A glass drying cabinet for laboratory benches needs an upright at each rear corner, which holds the edges of the rear and side panes and carries up to 200 N when a second loaded cabinet stands on top. It fits between two 20 mm corner cubes set 480 mm apart, each with a spigot 22 mm long and 16.5 mm across its ribs; from the cubes' common axis, each 3.3 mm borosilicate pane has its middle plane 5.25 mm outward and its edge 12.5 mm away, and the adjoining horizontal bars bring 10 mm glazing lips cut at 45°. The panes are bedded in 1.6 mm of silicone on each face, room air must not get in, and the cabinet is wiped with 70% ethanol and heated to 70 °C; 2,000 posts a year are needed, and six more bars in each cabinet hold two panes and should share the section.

Two panes meet here at right angles, so the post needs two glazing grooves as well as a bore for the corner spigots. All of that is constant along the length, which suits an extrusion in aluminium 6063, sawn to 480 mm and anodised. One die also serves the six other bars.

- **Tube:** 20 x 20 mm, flush with the corner cubes. Walls of 1.8 mm leave a 16.4 mm bore, which the 16.5 mm ribs grip without a weld or screw. The tube alone has 131 mm² of metal, so 200 N gives 1.5 MPa.
- **Grooves:** 6.5 mm wide, for 3.3 mm of glass and two 1.6 mm beds. Lips 10 mm deep overlap the glass by 7.5 mm and leave 2.5 mm beyond its edge, so glass and metal can expand differently.
- **Ends:** the tube is cut square to seat on the cubes. The lips are mitred at 45°, as they would otherwise run into those of the horizontal bars.
- **No holes:** the walls give room air no way in. The ribs leave gaps round the spigots, so these are coated with silicone before they are knocked in, to seal the tube's ends.

The part in build123d (millimetres):

```python
"""Rear post."""

from build123d import *

WIDTH, HEIGHT, DEPTH = 304, 520, 375
TUBE, LIP, EDGE_R = 20, 10, 0.5
DOOR_GAP = 4
WALL, LIP_T = 1.8, 1.5
GLASS = 3.3
BED = 1.6
GROOVE = GLASS + 2 * BED
BORE = TUBE - 2 * WALL
BODY_D = DEPTH - TUBE - DOOR_GAP
SPAN_X, SPAN_Y, SPAN_Z = (size - 2 * TUBE for size in (WIDTH, BODY_D, HEIGHT))


def profile_section(grooves):
    """Square tube with a glazing groove along its -y face, and with a second one along its -x face."""
    with BuildSketch() as section:
        Rectangle(TUBE, TUBE)
        with Locations((TUBE / 2, -TUBE / 2), (TUBE / 2, -TUBE / 2 + LIP_T + GROOVE)):
            Rectangle(LIP, LIP_T, align=Align.MIN)
        if grooves == 2:
            mirror(about=Plane((0, 0, 0), z_dir=(1, -1, 0)))
        Rectangle(BORE, BORE, mode=Mode.SUBTRACT)
        fillet(section.vertices(), EDGE_R)
    return section.sketch


length = SPAN_Z
grooves = 2
holes = ()

with BuildPart() as bar:
    extrude(profile_section(grooves), length / 2, both=True)
    with BuildSketch(*(Plane.XZ, Plane.YZ)[:grooves]):  # mitres of the lips
        with Locations((TUBE / 2 + LIP, length / 2), (TUBE / 2 + LIP, -length / 2)):
            RegularPolygon(LIP, 4)
    extrude(amount=TUBE, both=True, mode=Mode.SUBTRACT)
    for at, normal, d, sink in holes:
        with Locations(Plane(at, z_dir=normal)):
            if sink:
                CounterSinkHole(d / 2, sink / 2, WALL + EDGE_R, 90)
            else:
                Hole(d / 2, WALL + EDGE_R)

result = bar.part
```
